A welding robot carries its wire spool on the side of its turning turret, and this upright holds the spool. Datum: the middle of the turret's thread pattern, on a vertical machined face.

1. Turret: four M8 threads, 56 mm apart across and 36 mm up, in a pad 80 mm wide that reaches 48 mm to the rear of the datum and 32 mm to the front.
2. Spool spindle: a steel bar of Ø19.8, level and square to the pad, 18 mm to the front and 128 mm above the datum. It is welded in and must be held at two places along its length.
3. A 4 mm steel shelf for the wire's outlet is welded on top, its underside 376 mm above the datum.
4. Load: a full spool of 16 kg, its middle about 100 mm out from the pad, with 1 g sideways when the turret stops hard.
5. Screws must be reachable from the spool's side.
6. Spatter and workshop air; 1,500 a year.

Rectangular steel tube does this with one saw cut and a few holes, and S235 welds readily to spindle and shelf.

The section is 100 × 40 × 3 mm and the length 432 mm, from 56 mm below the datum to the shelf. Strength does not set it: the spool's overhang and a 1 g jolt bring about 16 + 20 = 36 N m, which is 3 MPa on a section modulus of 10.8 cm³.

The screws set the width. Each M8 clamps only the rear wall, through a Ø9 hole, so the tube is not crushed. Head and key enter by a Ø16 hole in the front wall. Across the pattern these holes span 56 + 16 = 72 mm. The tube has 88 mm of flat between its 6 mm corners; an 80 mm tube would have 68. The 100 mm tube overhangs the pad by 2 mm at the rear and 18 mm at the front. The front threads end at the pad's very edge, and their screws are not fully backed: the Ø13 heads reach 28 + 6.5 = 34.5 mm to the front of the datum, the pad only 32 mm. The turret's pad must be faced 1 mm deeper, 159 mm from the turret's axis instead of 160. On the turret's radius of 165 mm it then reaches √(165² − 159²) = 44 mm to each side of the axis. The datum lies 8 mm in front of that, so 36 mm of pad lie to its front and back the heads. The post stays as drawn.

The spindle passes Ø20 holes in both walls. Held over the tube's full 40 mm, it resists the spool's tilt better than a bar welded to one 3 mm wall.

The model, in CadQuery:

```python
"""Spool post. The brief's datum lies at (8, 160, 242); x points to the front, y out from the pad and z up."""

import cadquery as cq

CLEAR = {3: 3.4, 4: 4.5, 5: 5.5, 6: 6.6, 8: 9, 10: 11, 12: 13.5, 16: 18}
POST_FACE, POST_X = 160, 8
POST_WALL = 3
POST_BOLTS = cq.Workplane("XZ", origin=(POST_X, POST_FACE, 242)).rarray(56, 36, 2, 2)
POST_WIDE, POST_DEEP, POST_RADIUS, POST_BOTTOM, POST_TOP = 100, 40, 6, 186, 618
POST_ACCESS = 16
SPOOL_AT = (26, POST_FACE + POST_DEEP, 370)
SPINDLE_D = 20


def tube(wide, deep, radius):
    return (
        cq.Workplane("XY", origin=(POST_X, POST_FACE + POST_DEEP / 2, POST_BOTTOM))
        .rect(wide, deep)
        .extrude(POST_TOP - POST_BOTTOM)
        .edges("|Z")
        .fillet(radius)
    )


post = tube(POST_WIDE, POST_DEEP, POST_RADIUS).cut(
    tube(POST_WIDE - 2 * POST_WALL, POST_DEEP - 2 * POST_WALL, POST_RADIUS - POST_WALL)
)

screw_holes = POST_BOLTS.circle(CLEAR[8] / 2).extrude(-POST_WALL)
access_holes = (
    POST_BOLTS.circle(POST_ACCESS / 2)
    .extrude(-POST_WALL)
    .translate((0, POST_DEEP - POST_WALL, 0))
)
spindle_hole = cq.Workplane("XZ", origin=SPOOL_AT).circle(SPINDLE_D / 2).extrude(POST_DEEP)

result = post.cut(screw_holes).cut(access_holes).cut(spindle_hole)
```
